Each folding arm of this satellite swings out once on a root hinge, and a spring plunger then locks it there. Your part is the fixed half.

Datum: the 2 mm hinge pin, 35 long; x along it, y toward the satellite's middle, z up.

- The deck lies at z = -4, with M2 threads at x = ±17.5, y = 6. Their screws are driven from straight above.
- The arm's two knuckles fill x = 7.5 to 14 on both sides.
- A torsion spring, 3.9 across, lies between them. Its fixed leg, at about x = 6.5, points inward for 6 mm and presses down with up to 33 N mm.
- The plunger is M4, parallel to the pin, at y = 8, z = 1.5. Its 2 mm nose must slide out toward -x, under a tail on the left knuckle.
- A stop screw stands at x = 24, y = -3.8.
- At launch the arm stands upright. Two pads on its plate then lie at y = -2.12, x = ±14 to ±22, z = 2.5 to 4.5, and you must stop them 1.5° further in.

The arm's root loads you with about 10 N at launch. Eight a year. Nothing may be greased.

The bracket keeps pin, plunger and spring seat in one piece, because the lock works only if the plunger's height above the pin is right. It is milled from 7075-T6.

Two lugs, 8 mm wide, start at x = ±14.1, which gives the knuckles 0.1 play. They end at 22.1, clear of the stop screw. Their outer faces lie at y = -2 and rise to z = 4.5, where the upper edge stops the arm's pads 1.5° past upright. Their 2.05 bores are made in line in a jig, and the outer ends are threaded M2.5, so a set screw at each end shuts the pin in without a press fit.

A foot 2 mm thick joins the lugs. Its top is 2 below the pin, where it catches the spring's leg directly. The deck screws pass through it under open sky.

The plunger's block is 8 × 6 mm and stands on the foot. It ends at x = -7.1, only 0.4 from the knuckle, so the nose is supported close to the tail. Around the M4 thread 1 mm of wall remains at the sides and top.

The model, in CadQuery:

```python
"""Arm bracket. x along the pin, y inward, z up."""

import cadquery as cq

RAIL_Z1 = 164
TOP_T = 3.5
TOP_BLOCK_H = 4
RUN_BORE = 2.05  # for a pin of 2; every pin and journal runs dry, on a film of molybdenum disulphide
PIN_THREAD = 5.3
SPRING_BAY = 15
END_PLAY = 0.1
DECK_T = 1.5
LOWER_DECK_Z = RAIL_Z1 + TOP_T + TOP_BLOCK_H
TANK_Z = LOWER_DECK_Z + DECK_T
TANK_H = 57
RING_Z = TANK_Z + TANK_H
UPPER_DECK_Z = RING_Z + DECK_T
UPPER_DECK_T = 3.5
DECK_TOP = UPPER_DECK_Z + UPPER_DECK_T
ROOT_Z = 239
LUG_R_ROOT = 2
ROOT_KNUCKLE_U = 14
ROOT_LUG = 8
ROOT_LUG_TOP = 4.5
LATCH_AT = (8, 1.5)
LATCH_BLOCK = (8, 6)
LATCH_GAP = 0.4
LATCH_THREAD = 4
LATCH_U = LATCH_GAP - SPRING_BAY / 2
ROOT_FOOT = (3, 11, 2)
ROOT_SCREW = (17.5, 6)
CLEAR = {2: 2.2, 2.5: 2.7, 3: 3.2}
LEAD_IN = 0.3


def both(u, *rest):
    return [(-u, *rest), (u, *rest)]


def seat(body, plane, d, depth):
    """A bore that takes another piece."""
    return body.copyWorkplane(plane).cskHole(d, d + 2 * LEAD_IN, 90, depth)


def pin_bores(body, half):
    """In line along x, with a thread and a lead-in at each end."""
    right = cq.Workplane("YZ", origin=(half, 0, 0))
    left = cq.Workplane("ZY", origin=(-half, 0, 0))
    body = seat(body, right, 2.5, PIN_THREAD)
    body = seat(body, left, 2.5, PIN_THREAD)
    return body.copyWorkplane(right).hole(RUN_BORE, 2 * half)


deck, lug = DECK_TOP - ROOT_Z, ROOT_KNUCKLE_U + END_PLAY

foot = cq.Workplane("XY", origin=(0, ROOT_FOOT[0], deck)).box(
    2 * (lug + ROOT_LUG), ROOT_FOOT[1] - ROOT_FOOT[0], ROOT_FOOT[2], centered=(True, False, False)
)
lugs = (
    cq.Workplane("XY", origin=(0, -LUG_R_ROOT, deck))
    .pushPoints(both(lug + ROOT_LUG / 2, 0))
    .box(ROOT_LUG, LUG_R_ROOT + ROOT_FOOT[0], ROOT_LUG_TOP - deck, centered=(True, False, False))
)
latch = cq.Workplane("XY", origin=(LATCH_U, LATCH_AT[0], deck)).box(
    *LATCH_BLOCK, ROOT_LUG_TOP - deck, centered=(False, True, False)
)
bracket = foot.union(lugs).union(latch)

latch_face = cq.Workplane("YZ", origin=(LATCH_U + LATCH_BLOCK[0], *LATCH_AT))
bracket = seat(bracket, latch_face, LATCH_THREAD, LATCH_BLOCK[0])
bracket = pin_bores(bracket, lug + ROOT_LUG)
bracket = (
    bracket.copyWorkplane(cq.Workplane("XY", origin=(0, 0, deck + ROOT_FOOT[2])))
    .pushPoints(both(*ROOT_SCREW))
    .hole(CLEAR[2])
)

result = bracket
```
